Four separate cooling water lines have to pass through a 4.76 mm steel sheet on the robot, at the base and again above the elbow. Design one piece for both places that carries the fittings.

The sheet has four 22 mm holes at (±20, ±20) mm from the piece's centre, and two 6.6 mm holes at (±36, 0) for M6 screws from behind. Hose fittings with M14 × 1.5 threads, 10 mm long, enter through the large holes. The outer side takes the same fittings, or ball valves with 12 mm of thread. A valve is 25.4 mm across its corners, and its lever needs a 21 mm radius while it is screwed in.

Water is at 4 bar, 4 litres a minute. Hoses are changed often. 800 a year.

The lines stay separate, so the block needs no cross drillings: just four straight M14 × 1.5 threads, right through.

Thickness follows from what screws in. A valve takes 12 mm from one side and a fitting 10 mm from the other, so 32 mm leaves 10 mm between them. The 40 mm spacing lets a valve turn in with its lever, since 21 + 12.7 = 33.7 mm. The levers of valves already in place must point outward, because two levers side by side would need 21 + 21 = 42 mm.

The block is 88.9 × 69.85 mm, which leaves about 8 mm of metal outside the water threads on the long sides. Two M6 threads, 11 mm deep, are blind, and the nearest water port is over 15 mm away.

Brass C360 does not rust, stands repeated changes of fittings and cuts fast. The block is sawn from flat bar, then drilled and tapped; a casting would still need every thread cut.

The part in build123d (millimetres):

```python
"""Water manifold."""

import math
from collections import namedtuple
from functools import cache
from build123d import *

Feature = namedtuple("Feature", "kind side face spots size depth")
PIPE = 9.73  # Rp 1/8 of ISO 7-1, for taper plugs and fittings
PITCH = {3: 0.5, 4: 0.7, 5: 0.8, 6: 1, 8: 1.25, PIPE: 0.907, 10: 1.5, 12: 1.75, 14: 1.5, 16: 2, 20: 2.5}  # ISO 261; M14x1.5 is the port thread of ISO 6149
TAP_DRILL = {3: 2.5, 4: 3.3, 5: 4.2, 6: 5, 8: 6.8, PIPE: 8.8, 10: 8.5, 12: 10.2, 14: 12.5, 16: 14, 20: 17.5}


def tapped(side, face, spots, thread, depth, through=False):
    return Feature("tap through" if through else "tap", side, face, spots, thread, depth)


def reamer_drill(d):
    """The stock drill that goes before a reamer."""
    return round(d - (0.2 if d <= 13 else 0.5), 1)


def sign(side):
    return 1 if side[0] == "+" else -1


def grid(us, vs):
    return [(u, v) for u in us for v in vs]


def box(u0, u1, v0, v1, r=0):
    return [(u0, v0, r), (u1, v0, r), (u1, v1, r), (u0, v1, r)]


LEAD_IN = 0.5
SEAL_LEAD = 1, 1 / math.tan(math.radians(30))  # where an O-ring or a lip passes: a side, and along the axis
PORT = 14
REAMER_LEAD = 1.5  # a reamed hole is drilled so much deeper
WATER_PORTS, WATER_SCREWS = grid((-20, 20), (-20, 20)), grid((-36, 36), [0])  # each valve turns clear of its neighbours
MANIFOLD = (88.9, 69.85, 32)
MANIFOLD_CUTS = [tapped("-Z", 0, WATER_SCREWS, 6, 11), tapped("-Z", 0, WATER_PORTS, PORT, MANIFOLD[2], True)]
TAPER = 0.1
AXES = {"X": Vector(1, 0, 0), "Y": Vector(0, 1, 0), "Z": Vector(0, 0, 1)}
CUT = Mode.SUBTRACT


def way(side):
    return AXES[side[1]] * sign(side)


def plane(axis, level):
    return {"X": Plane.YZ.offset(level), "Y": Plane.XZ.offset(-level), "Z": Plane.XY.offset(level)}[axis]


def spot_at(side, level, spot):
    return plane(side[-1], level).from_local_coords((*spot, 0))


def rounded(corners, closed=True):
    """Each corner (u, v, radius) as its point, or as start, middle and end of its arc."""
    points, out = [Vector(*c[:2]) for c in corners], []
    for k, (corner, p) in enumerate(zip(corners, points)):
        if len(corner) < 3 or not corner[2] or not closed and k in (0, len(points) - 1):
            out.append([p])
            continue
        a, b = (points[k - 1] - p).normalized(), (points[(k + 1) % len(points)] - p).normalized()
        half, r = math.radians(a.get_angle(b)) / 2, corner[2]
        out.append([p + a * (r / math.tan(half)), p + (a + b).normalized() * (r / math.sin(half) - r), p + b * (r / math.tan(half))])
    return out


def outline(corners):
    """A sketch from its corners (u, v) or (u, v, radius)."""
    turn = sum(a[0] * b[1] - b[0] * a[1] for a, b in zip(corners, corners[1:] + corners[:1]))
    spans = rounded(corners if turn > 0 else corners[::-1])
    edges = []
    for span, following in zip(spans, spans[1:] + spans[:1]):
        if len(span) == 3:
            edges.append(Edge.make_three_point_arc(*span))
        if (span[-1] - following[0]).length > 1e-6:
            edges.append(Edge.make_line(span[-1], following[0]))
    return Face(Wire(edges))


def pad(shape, axis, start, end, mode=Mode.ADD):
    """Extrudes a sketch, or an outline given by its corners, between two levels."""
    sketch = outline(shape) if isinstance(shape, list) else shape
    extrude(plane(axis, min(start, end)) * sketch, abs(end - start), dir=AXES[axis], mode=mode)


def turned(profile, axis="Z", mode=Mode.ADD):
    """Revolves corners (radius, level) about an axis through the origin."""
    across = AXES["Y" if axis == "X" else "X"]
    revolve(Plane((0, 0, 0), x_dir=across, z_dir=across.cross(AXES[axis])) * outline(profile), Axis((0, 0, 0), AXES[axis]), mode=mode)


@cache
def cutter(kind, d, depth):
    """What a round feature takes away, from z = 0 downward."""
    if kind in ("spigot", "collar", "groove"):
        profile = box(d[0] / 2, d[1] / 2, -depth, 0)
    elif kind == "tap":
        core, floor = TAP_DRILL[d] / 2, depth + 2 * PITCH[d]
        profile = [(0, 0), (d / 2, 0), (d / 2, -depth), (core, -depth), (core, -floor), (0, -floor - core * math.tan(math.radians(20)))]
    elif kind == "ream":
        core, floor = reamer_drill(d) / 2, depth + REAMER_LEAD
        profile = [(0, 0), (d / 2, 0), (d / 2, -depth), (core, -depth), (core, -floor), (0, -floor - core * math.tan(math.radians(20)))]
    elif kind == "socket":
        profile = [(0, 0), (d[0] / 2, 0), (d[1] / 2, (d[1] - d[0]) / TAPER), (d[1] / 2, -depth), (0, -depth)]
    elif kind in ("seat", "gland"):
        wide, deep = SEAL_LEAD if kind == "gland" else (LEAD_IN, LEAD_IN)
        profile = [(0, 0), (d / 2 + wide, 0), (d / 2, -deep), (d / 2, -depth), (0, -depth)]
    else:
        profile = box(0, d / 2, -depth, 0)
    with BuildPart() as tool:
        turned(profile)
    return tool.part


def machine(*features):
    holes = []
    for f in features:
        if f.kind in ("face", "pocket"):
            pad(f.size, f.side[1], f.face, f.face - sign(f.side) * f.depth, CUT)
        else:
            holes += [Plane(spot_at(f.side, f.face, spot), z_dir=way(f.side)) * cutter(f.kind, f.size, f.depth) for spot in f.spots]
    if holes:
        add(holes, mode=CUT)


with BuildPart() as block:
    pad(box(-MANIFOLD[0] / 2, MANIFOLD[0] / 2, -MANIFOLD[1] / 2, MANIFOLD[1] / 2), "Z", 0, MANIFOLD[2])
    machine(*MANIFOLD_CUTS)

result = block.part
```
